Two small servo motors lie in windows on opposite sides of a robot's fork, and each drives a belt toward the wrist. Each needs a mount that lets the belt be tensioned; one design should serve both sides.

With the motor's shaft as origin and x pointing along the fork toward the wrist (the belts run up to 13° off x):

- Motor: 40 mm square face, 30 mm pilot 2.5 mm high, four 4.5 mm holes on a 46 mm circle at 45°. Its face is level with the fork's outer face, its body inside.
- Fork: the window's edge is at x = 23. Beyond it are M4 threads at (33, ±12) and (49, 0). Use only these threads; the other sides are kept for leads and covers.
- Pulley: its hub begins 7.5 mm outside the fork's face; the belt runs at 19.5 mm.

Belt pull on the shaft reaches 130 N. Travel needed: 2 mm each way along x. That makes 1,200 a year.

With threads on one side only, the mount has to be a plate that reaches back over the window and holds the motor from outside. I cut it by laser from 4 mm S235. The belt pulls about 18 mm off the plate, which bends it with 2.3 N m at the window's edge. The plate is 40 mm wide there, so the stress is about 22 MPa. At 4 mm it also stays well under the pulley's hub.

Three slots, 4.5 mm wide with 4 mm of travel along x, match the fork's threads. The outline tapers round them, 80 mm long in all. The motor hangs from four M4 threads in the plate, its screws coming from the motor's side, and the 30.3 mm hole clears its pilot.

The plate is symmetrical about x, so the same piece fits both sides of the fork. Threads are drilled and tapped in a jig, and the steel is zinc plated.

The model, in CadQuery:

```python
"""Wrist motor plate."""

import math
import cadquery as cq

CLEAR = {3: 3.4, 4: 4.5, 5: 5.5, 6: 6.6, 8: 9, 10: 11, 12: 13.5}
PLATE_THICK = 4


def polar(r, angle):
    return r * math.cos(math.radians(angle)), r * math.sin(math.radians(angle))


def ring(d, count, start=0):
    return [polar(d / 2, start + 360 * k / count) for k in range(count)]


SERVO_40_PILOT = 30
SERVO_40_CIRCLE = 46
SERVO_40_M = 4  # its four screws
SLOT_TRAVEL = 4
WRIST_PLATE = [(-19, -17, 3), (38, -15, 5), (52, 0, 6), (38, 15, 5), (-19, 17, 3)]
WRIST_PLATE_POINTS = [(33, -12), (33, 12), (49, 0)]


def hull(circles):
    """A taut band round circles (x, y, radius), counter-clockwise."""
    lines = []
    for (ax, ay, ra), (bx, by, rb) in zip(circles, circles[1:] + circles[:1]):
        turn = math.degrees(math.atan2(by - ay, bx - ax) - math.acos((ra - rb) / math.hypot(bx - ax, by - ay)))
        dx, dy = polar(1, turn)
        lines.append(((ax + ra * dx, ay + ra * dy), (bx + rb * dx, by + rb * dy), turn))
    band = cq.Workplane("XY").moveTo(*lines[-1][1])
    for (x, y, r), (_, _, before), (end, onward, after) in zip(circles, lines[-1:] + lines[:-1], lines):
        dx, dy = polar(r, before + (after - before) % 360 / 2)
        band = band.threePointArc((x + dx, y + dy), end).lineTo(*onward)
    return band.close()


plate = (
    hull(WRIST_PLATE)
    .extrude(PLATE_THICK)
    .pushPoints([(0, 0)])
    .circle((SERVO_40_PILOT + 0.3) / 2)
    .cutBlind(PLATE_THICK)
    .pushPoints(WRIST_PLATE_POINTS)
    .slot2D(SLOT_TRAVEL + CLEAR[4], CLEAR[4])
    .cutBlind(PLATE_THICK)
    # threads, right through
    .pushPoints(ring(SERVO_40_CIRCLE, 4, 45))
    .circle(SERVO_40_M / 2)
    .cutBlind(PLATE_THICK)
)

result = plate
```
